- Leads heat from an M.2 drive's chips to the metal lid above them: 4 W steady, 8 W in bursts.
- Datum: the lid's flat inner face, with y from the tray's rear edge.
- Chip tops lie 1.2 to 1.7 mm from the lid, depending on the drive. They cover about 800 mm² on a long drive, within a width of 22 mm and between y 17 and 85.
- The lid's latches should not carry much more than 10 N, and the drive must not be bent hard.
- A plastic drive holder stands at y 40, 52, 70 or 90. Over a width of 14.4 mm, from 0.7 mm behind to 2.3 mm ahead of its station, it comes within 0.5 to 2.4 mm of the lid. Its release paddle, 10 mm wide, reaches on to 5.5 mm ahead, 2.1 mm from the lid.
- The lid is opened now and then; the part must stay on it.
- 0 to 65 °C. One per tray, 20,000 a year.

The gap varies by 0.5 mm, so softness matters more than conductivity. I choose a very soft filled silicone of 3 W/m K, 2 mm thick, die-cut with adhesive on the lid's side.

Against rigid parts it would be squeezed by 14 to 39 %. The lid and drive give a little, so I expect 10 to 27 %; low chips touch lightly, which needs a test. On a long drive the slots described below lie over about (4 + 4 + 0.9) x 15 = 130 mm² of chip, so 670 mm² touch. With a modulus near 0.05 MPa, 27 % over 670 mm² presses with about 9 N.

At 1.5 mm thick it resists with 0.0015 / (3 x 0.00067) = 0.7 K/W, or 6 K at 8 W.

The sheet is 22 x 68 mm and covers y 17 to 85, so it ends before the holder's last station. Three slots, 16 x 4 mm, clear the holder at the other three. Past them the holder's paddle clears the sheet by 0.1 mm; a sheet 0.2 mm too thick would press it with less than 0.1 N. Corners are rounded by 1 mm for the cutting die.

The part in FreeCAD (millimetres):

```python
"""Thermal pad. z = 0 is its face on the lid; x = y = 0 is its middle, 51 mm ahead of the tray's rear edge."""

import FreeCAD as App
import Part
from FreeCAD import Vector

DRIVE_LENGTHS, SOCKET_Y = (30, 42, 60, 80), 10
STATIONS = [SOCKET_Y + length for length in DRIVE_LENGTHS]
PAD_W, PAD_T, PAD_R, PAD_YS = 22, 2, 1, (17, 85)  # once cover and drive give, chips 1 to 1.5 high squeeze it 10 to 27 %
PAD_SLOT, PAD_SLOT_YS = (16, 4), [y + 0.8 - sum(PAD_YS) / 2 for y in STATIONS[:-1]]  # room for the retainer at its shorter stations
width = PAD_W
length = PAD_YS[1] - PAD_YS[0]
t = PAD_T
slots = PAD_SLOT_YS

sheet = Part.makeBox(width, length, t, Vector(-width / 2, -length / 2, 0))
for y in slots:
    slot = Part.makeBox(PAD_SLOT[0], PAD_SLOT[1], t, Vector(-PAD_SLOT[0] / 2, y - PAD_SLOT[1] / 2, 0))
    sheet = sheet.cut(slot)
sheet = sheet.makeFillet(PAD_R, [e for e in sheet.Edges if e.BoundBox.ZLength > t / 2])

result = sheet
Part.show(result)
```
